A service deck hangs under the boom of a welding gantry, and I'd like you to design what it hangs by. The boom's flat underside is 130 mm above the top of the deck's steel frame. There are ten places, in two rows under the 400 mm wide boom. Four sit on the frame's 80 mm wide end beams. Three sit on ribs 50 mm wide with corners rounded to 4.5 mm, and three where such a rib meets an 80 mm beam.

The worst place carries 16 kN in tension. A 3 mm floor sheet lies on the frame and has a 104 x 104 mm opening at each place. Boom and frame are both welded steel, and the deck is never taken off. We need 1,200 a year.

The job is a short strut in tension between two flat steel faces, 130 mm apart. A piece of 80 x 80 x 4 hollow section in S235, sawn square, does it with no other work, and it welds to both.

The weak place is on the 50 mm ribs. Only two of the four walls cross the rib there, each over its flat top of about 41 mm, so the stress is 16,000 / (2 x 41 x 4) = 49 MPa. A flat bar would carry the pull as well, but it would let the deck sway; the box is equally stiff both ways.

On the end beams the section is as wide as the beam. In the floor's opening it leaves 12 mm all round, enough to get it through the sheet.

The model, in FreeCAD:

```python
"""Deck hanger."""

import FreeCAD as App
import Part
from FreeCAD import Vector

BOOM_Z = 3830
DECK_Z = 3600
DECK_BEAM = (80, 100)
HANGER = 80


def prism(x0, x1, y0, y1, z0, z1, r):
    """A box with its upright edges rounded."""
    box = Part.makeBox(x1 - x0, y1 - y0, z1 - z0, Vector(x0, y0, z0))
    upright = [e for e in box.Edges if e.BoundBox.ZLength > (z1 - z0) / 2]
    return box.makeFillet(r, upright)


DECK_TOP_Z = DECK_Z + DECK_BEAM[1]
w = HANGER
h = HANGER
wall = 4
length = BOOM_Z - DECK_TOP_Z

tube = prism(-w / 2, w / 2, -h / 2, h / 2, 0, length, 1.5 * wall)
tube = tube.cut(prism(wall - w / 2, w / 2 - wall, wall - h / 2, h / 2 - wall, 0, length, 0.5 * wall))

result = tube
Part.show(result)
```
